A gripper lifts bins by slots in their rim, 15 mm wide and 40 long. Two blades enter each slot together, then spread under its edges. Design the inner one.

It hangs from a level 8 mm rod; measure from that axis. The rod has a flat 3 mm off the axis, 36.4 long, with two M3 threads 20 apart. The flat faces inward. The slot's middle lies 14 mm outward, and the other blade takes the outer half. Closed, the rod is turned 2.5° so that the foot leans outward; spreading swings it 5° inward. The lip's underside belongs about 64 mm down.

A compression spring, 5.3 mm inside, pushes on the back of your blade 10 mm above the axis with 6 N, and needs a seat. The ceiling is 16 mm up. Worst load is 150 N on the lip, with constant rubbing. 16,000 a year.

The lip rubs on every bin, so the blade is stainless 420, hardened to 45 HRC. At this volume a progressive die pierces, trims and bends it from 1.5 mm strip.

The flat faces inward but the slot lies outward, so the blade steps 14 mm across below the rod. The 45° step passes the rod's surface by 3.8 mm. Closed, the lip's end stays about 1.2 mm inside the slot's edge; spread, the 6 mm lip reaches about 4 mm under it. The lip slopes up 9°, so its underside leads into the slot.

The blade is 36 mm wide at the rod and tapers to 24 at the tip, to find the slot easily. With 150 N close to the leg, 13 mm from the screwed flat, bending there is about 180 MPa, which is low for this steel.

The tail rises 14 mm, 2 under the ceiling. Its M3 thread takes a screw whose shank keeps the spring in place.

The model, in CadQuery:

```python
"""Inner blade. It steps over to hang back to back with the outer blade. Its origin lies on the rod's axis; +y points down to the lip, +x inward."""

from math import radians, sin, tan
import cadquery as cq

CLEAR = {3: 3.4, 4: 4.5, 5: 5.5, 6: 6.6, 8: 9}
HOOK_TIP = 334
HOOK_LEAN = 2.5
HOOK_SWING = 5
BLADE_T, BLADE_W, BLADE_TIP_W, BLADE_LIP, BLADE_SCREWS = 1.5, 36, 24, 6, (-10, 10)
JOGGLE_AT, BLADE_TAPER, LIP_RISE = 8, 26, 9  # the lips slope up: their undersides lead into the slot
BLADE_TAIL = 14
SPRING_AT = 10
ROD_FLAT = 3
ROD_Z = 398
GEAR_MODULE = 0.7
GEAR_TEETH = 20
ROD_GAP = GEAR_MODULE * GEAR_TEETH


def outline(points):
    """A closed wire through corners (x, y) or (x, y, radius)."""
    wire = cq.Wire.makePolygon([cq.Vector(*p[:2]) for p in points], close=True)
    for p in points:
        if len(p) > 2:
            corner = min(wire.Vertices(), key=lambda v: (v.Center() - cq.Vector(*p[:2])).Length)
            wire = wire.fillet2D(p[2], [corner])
    return wire


def folded(points, t, r):
    """The section of a folded sheet that lies to the left of the line through points, with inner radius r."""
    p = [cq.Vector(*q) for q in points]
    along = [(b - a).normalized() for a, b in zip(p, p[1:])]
    left = [cq.Vector(-d.y, d.x) for d in along]
    near, far = [points[0]], [(p[0] + left[0] * t).toTuple()[:2]]
    for q, a, b in zip(p[1:], left, left[1:]):
        inward = a.cross(b).z > 0
        near.append((q.x, q.y, r + t if inward else r))
        f = q + (a + b) * (t / (1 + a.dot(b)))
        far.append((f.x, f.y, r if inward else r + t))
    return outline([*near, points[-1], (p[-1] + left[-1] * t).toTuple()[:2], *far[::-1]])


joggle = ROD_GAP

x, tip, w = ROD_FLAT - joggle, ROD_Z - HOOK_TIP - joggle * sin(radians(HOOK_SWING - HOOK_LEAN)), BLADE_W / 2
section = folded(
    [
        (x + BLADE_LIP, tip - BLADE_LIP * tan(radians(LIP_RISE))),
        (x, tip),
        (x, JOGGLE_AT + joggle),
        (ROD_FLAT, JOGGLE_AT),
        (ROD_FLAT, -BLADE_TAIL),
    ],
    BLADE_T,
    1.5 * BLADE_T,
)
part = cq.Workplane("XY").add(section).toPending().extrude(BLADE_W).translate((0, 0, -w))

for s in (-1, 1):
    part = part.cut(
        cq.Workplane("YZ", origin=(-20, 0, 0))
        .polyline([(BLADE_TAPER, s * w), (tip - 8, s * BLADE_TIP_W / 2), (tip + 1, s * BLADE_TIP_W / 2), (tip + 1, s * w)])
        .close()
        .extrude(40)
    )

part = part.cut(cq.Workplane("YZ").pushPoints([(0, dz) for dz in BLADE_SCREWS]).circle(CLEAR[3] / 2).extrude(10))
part = part.cut(cq.Workplane("YZ").center(-SPRING_AT, 0).circle(3 / 2).extrude(10))  # a screw's shank is the spring's spigot

result = part
```
